Two joints in a hanging camera column have to be coupled, stiffly and for good.

- At each joint two lengths of column butt together. Each ends in a spigot of 43.96 mm diameter, 20 mm long; beyond it the column is 48 or 50 mm across.
- Each spigot has three radial M4 threads, 10 mm from the butt, 120° apart and in line across the joint.
- The joint carries 19 kg, 205 N in flight, and up to 18 N·m of bending while the column swings.
- At the end of a 40° swing, the upper joint's coupling meets a rubber pad.
- Nothing may stand out that could catch a cable or a hand.
- Outdoors, in rain.
- 40 pieces a year.

The coupling is a plain sleeve, turned from 6061-T6 tube. It is 40 mm long and covers both spigots over their full 20 mm, so bending goes through the fit and the screws mainly carry the hanging weight.

The bore is 44 mm, with 0.04 mm of play on the spigots. At 52 mm outside, the wall is 4 mm. Bending stress is only 18 N·m/6,700 mm³ = 3 MPa; the screws set the wall. An M4 countersunk head sunk by 0.4 mm needs a 9.8 mm mouth, which leaves about 1.3 mm of straight hole under the cone.

Three such holes sit 10 mm to each side of the middle. With the heads below the surface, nothing catches. The outer edges have 1.5 mm chamfers, and the bore has lead-ins of 0.5 mm. The rubber pad meets the collar's flank, about 9 mm below the upper edge.

The part in FreeCAD (millimetres):

```python
"""Collar. Couples two lengths of the column for good; they butt at z = 0."""

from math import cos, radians, sin

import FreeCAD as App
import Part
from FreeCAD import Vector

LEAD = 0.5  # lead-in chamfer
CLEAR = {2.5: 2.9, 3: 3.4, 4: 4.5, 5: 5.5, 6: 6.6}
SPIGOT_D = 44
SPIGOT_L = 20
COLLAR_D, COLLAR_SCREWS, COLLAR_SINK = 52, (0, 120, 240), 0.4
BOTH = (1, -1)
OVER = 1  # how far the cutters stand proud of the face


def polar(r, angle, z=0):
    return Vector(r * cos(radians(angle)), r * sin(radians(angle)), z)


def radial(r, angles, z):
    return [(polar(r, a, z), polar(1, a)) for a in angles]


def drilled(body, places, d, depth):
    return body.cut([Part.makeCylinder(d / 2, depth + OVER, p - out * depth, out) for p, out in places])


def coned(body, places, d, depth):
    """A 90 degree mouth, d across at the face."""
    return body.cut(
        [Part.makeCone(d / 2 - depth, d / 2 + OVER, depth + OVER, p - out * depth, out) for p, out in places]
    )


def profile(points):
    """A turned section as (radius, z) from (diameter, z); a third number chamfers that corner."""
    spots, out = [Vector(p[0] / 2, 0, p[1]) for p in points], []
    for k, p in enumerate(points):
        near = (spots[k - 1], spots[(k + 1) % len(spots)])
        out += [spots[k] + (n - spots[k]).normalize() * p[2] for n in near] if len(p) > 2 else [spots[k]]
    return out


def turned(points):
    corners = profile(points)
    section = Part.Face(Part.makePolygon(corners + corners[:1]))
    return section.revolve(Vector(0, 0, 0), Vector(0, 0, 1), 360)


COLLAR = [(SPIGOT_D, -SPIGOT_L, LEAD), (COLLAR_D, -SPIGOT_L, 1.5), (COLLAR_D, SPIGOT_L, 1.5), (SPIGOT_D, SPIGOT_L, LEAD)]
COLLAR_HOLES = [p for s in BOTH for p in radial(COLLAR_D / 2, COLLAR_SCREWS, s * SPIGOT_L / 2)]

collar = turned(COLLAR)
collar = drilled(collar, COLLAR_HOLES, CLEAR[4], 8)
collar = coned(collar, COLLAR_HOLES, 9 + 2 * COLLAR_SINK, 3)

result = collar
Part.show(result)
```
